This black frame closes the front of a robot's screen housing and surrounds the display. Measure from the centre of the housing's front face, y up, z outward.

The housing's open rim is 247 × 195 mm inside, with R13.5 corners, and narrows by 1.5° a side going back. Its lower rim has notches at x = ±102, 14.4 mm wide and 16.2 mm deep, which the frame must fill. Tapping screws 2.9 × 9.5 come from behind at (±70, 80), through 2.5 mm of plastic ending at z = −12.5.

The display's rim is 229 × 152 mm, centred at y = −13, its front at z = −2.5. Raised glass, 217.4 × 143.4 mm, comes up flush at z = 0. The display is held to the housing by four M3 screws from behind, and stuck to the frame by 0.5 mm foam tape. Plastic and glass see 30 °C of change. A radio antenna, 46 × 12 mm, is stuck behind the frame at (0, 80). 1,000 a year.

The antenna rules out metal, and the bosses and keys suit a mould, so the frame is injection moulded in black PC-ABS.

It is 246.2 × 194.2 mm, 0.4 mm clear of the rim all round, with a 2.5 mm face and a thin skirt 7 mm deep that follows the housing's draft.

The window is 218 × 144 mm, 0.3 mm clear of the glass on each side. Over 30 °C the plastic grows about 0.4 mm more than the glass across the width, or 0.2 mm a side, so they don't touch. Behind the window a rebate 0.5 mm deep takes the tape and brings the glass flush. It is 0.5 mm larger than the display on every side, for the same reason.

Two 5.9 mm bosses reach back to z = −12.5. Their 2.4 mm pilot holes are over 10 mm deep, for the 7 mm of screw that arrives, and stop 2.1 mm short of the visible face. Two keys fill the notches in the lower rim.

The model, in build123d:

```python
"""Bezel."""

import math
from build123d import *

CUT = Mode.SUBTRACT


def pair(x, y):
    return [(x, y), (-x, y)]


HEAD_W = 252
HEAD_H = 200
HEAD_R = 16
HEAD_WALL = 2.5
SCREEN_W, SCREEN_H, SCREEN_Y = 218, 144, -13
KEY_X, KEY_W, KEY_H = 102, 14, 16  # the bezel's black keys in the lower rim
LCD_SIZE, CUP_Z = (229, 152, 6), -12.5
TAPE_T, TAPE_R, TAPE_PLAY = 0.5, 2, 0.5  # foam tape in a rebate of the bezel, which lets plastic and glass grow apart
BEZEL_SCREWS = pair(70, 80)


def rods(d, z0, z1, places=((0, 0),), mode=Mode.ADD, plane=Plane.XY, taper=0):
    """Round pins, bosses or holes from z0 to z1 over a plane."""
    with BuildSketch(plane.offset(z0)) as circles:
        with Locations(*places):
            Circle(d / 2)
    extrude(circles.sketch, abs(z1 - z0), dir=plane.z_dir * math.copysign(1, z1 - z0), taper=taper, mode=mode)


def pads(w, h, z0, z1, places=((0, 0),), r=0, mode=Mode.ADD, plane=Plane.XY, taper=0):
    """Rectangular pads or pockets from z0 to z1 over a plane, with corners r."""
    with BuildSketch(plane.offset(z0)) as shapes:
        with Locations(*places):
            if 2 * r == min(w, h):
                SlotOverall(max(w, h), min(w, h), rotation=0 if w > h else 90)
            elif r:
                RectangleRounded(w, h, r)
            else:
                Rectangle(w, h)
    extrude(shapes.sketch, abs(z1 - z0), dir=plane.z_dir * math.copysign(1, z1 - z0), taper=taper, mode=mode)


def bezel_form():
    inset = HEAD_WALL + 0.4
    with BuildPart() as form:
        pads(HEAD_W - 2 * inset, HEAD_H - 2 * inset, 0, -7, r=HEAD_R - inset, taper=1.5)
        pads(KEY_W, inset + 2, 0, -7, pair(KEY_X, (inset + 2 - HEAD_H) / 2), taper=1)
    return form.part


inset = HEAD_WALL + 2
with BuildPart() as bezel:
    add(bezel_form())
    pads(HEAD_W - 2 * inset - 0.4, HEAD_H - 2 * inset - 0.4, -7, -HEAD_WALL, r=HEAD_R - inset, mode=CUT, taper=1.5)
    rods(5.9, -HEAD_WALL, CUP_Z, BEZEL_SCREWS, taper=0.5)
    fillet(bezel.edges().filter_by_position(Axis.Z, -HEAD_WALL - 0.01, 0.01 - HEAD_WALL), 0.7)
    pads(KEY_W - 0.25, HEAD_WALL, -7, -KEY_H, pair(KEY_X, (HEAD_WALL - HEAD_H) / 2 + 0.13), taper=1)
    pads(KEY_W - 4, 4, -7, -HEAD_WALL, pair(KEY_X, HEAD_WALL + 2.2 - HEAD_H / 2), mode=CUT, taper=1.5)
    pads(SCREEN_W, SCREEN_H, 0, -HEAD_WALL, [(0, SCREEN_Y)], r=1, mode=CUT)
    pads(*(size + 2 * TAPE_PLAY for size in LCD_SIZE[:2]), -HEAD_WALL, TAPE_T - HEAD_WALL, [(0, SCREEN_Y)], r=TAPE_R + TAPE_PLAY, mode=CUT, taper=3)
    rods(2.4, CUP_Z, 0.4 - HEAD_WALL, BEZEL_SCREWS, CUT, taper=0.5)

result = bezel.part
```
